Lint from cut cloth must be kept out of a blade spindle's front bearing, at up to 13,000 rpm and without rubbing. Along the axis from the open side, the housing has a lip of 13 mm bore from 0 to 1 mm, then a 16 mm bore in which the bearing (16 mm outside, inner ring 10.6 mm, outer ring's face from 13.6 mm outwards) starts at 2 mm and is pressed towards the lip; a hub of 10.4 mm turns through the middle, and a larger disc on it turns 0.3 mm in front of the lip, with a 0.5 mm fillet where hub and disc meet. The piece goes in from the bearing's side, and 300 are wanted each year.

A rubbing seal is ruled out, so the barrier is a narrow gap. The ring's bore is 10.8 mm, 0.2 mm clear of the hub all round. Only at the bore's open end does the fillet at the hub's root narrow the gap, to 0.14 mm, which still keeps the two apart. Brass suits that: if the hub ever touches, the ring wears first. It also turns quickly, in two chuckings.

The ring needs no fastening of its own. A 15.95 mm flange, 1 mm thick, fills the space between lip and bearing, and the bearing's outer ring clamps it there. A 12.9 mm nose fills the lip's bore and ends flush with it, which keeps the 0.3 mm to the turning disc and lengthens the gap that lint has to cross.

On the bearing's side the face is sunk by 0.2 mm out to 13.5 mm. The flange therefore presses on the outer ring alone and stays off the seal and the turning inner ring.

CAD program (build123d, mm):

```python
"""Dust ring. Stands still, close round the turning hub, and keeps lint from the front bearing.

z = 0 is the lip's inner face, 1 mm in from the open side; z runs towards the bearing."""

import math
from build123d import *

EDGE = 0.3
BLADE_BEARING_D = 16
LOOSE = 0.05
RECESS_X = 5
LIP_D, LIP_X = 13, 6
SHOULDER_D = 10.4
DUST_RING_T, DUST_GAP, DUST_RELIEF_D = 1, 0.2, 13.5  # the gap runs all round the turning hub and past the bearing's seal


def broken(corners):
    """Points (r, z) of a half section; a third number chamfers that corner."""
    points = []
    for before, corner, after in zip(corners[-1:] + corners[:-1], corners, corners[1:] + corners[:1]):
        here = corner[:2]
        if len(corner) == 2:
            points.append(here)
            continue
        for other in (before[:2], after[:2]):
            share = corner[2] / math.dist(here, other)
            points.append(tuple(a + (b - a) * share for a, b in zip(here, other)))
    return points


def half_section(corners):
    with BuildSketch(Plane.XZ) as section:
        Polygon(*broken(corners), align=None)
    return section.sketch


DUST_NOSE_L = LIP_X - RECESS_X
DUST_SECTION = [
    (SHOULDER_D / 2 + DUST_GAP, -DUST_NOSE_L), ((LIP_D - 2 * LOOSE) / 2, -DUST_NOSE_L, 0.2), ((LIP_D - 2 * LOOSE) / 2, 0), ((BLADE_BEARING_D - LOOSE) / 2, 0, EDGE),
    ((BLADE_BEARING_D - LOOSE) / 2, DUST_RING_T), (DUST_RELIEF_D / 2, DUST_RING_T), (DUST_RELIEF_D / 2, DUST_RING_T - DUST_GAP), (SHOULDER_D / 2 + DUST_GAP, DUST_RING_T - DUST_GAP)]

with BuildPart() as ring:
    revolve(half_section(DUST_SECTION), Axis.Z)

result = ring.part
```
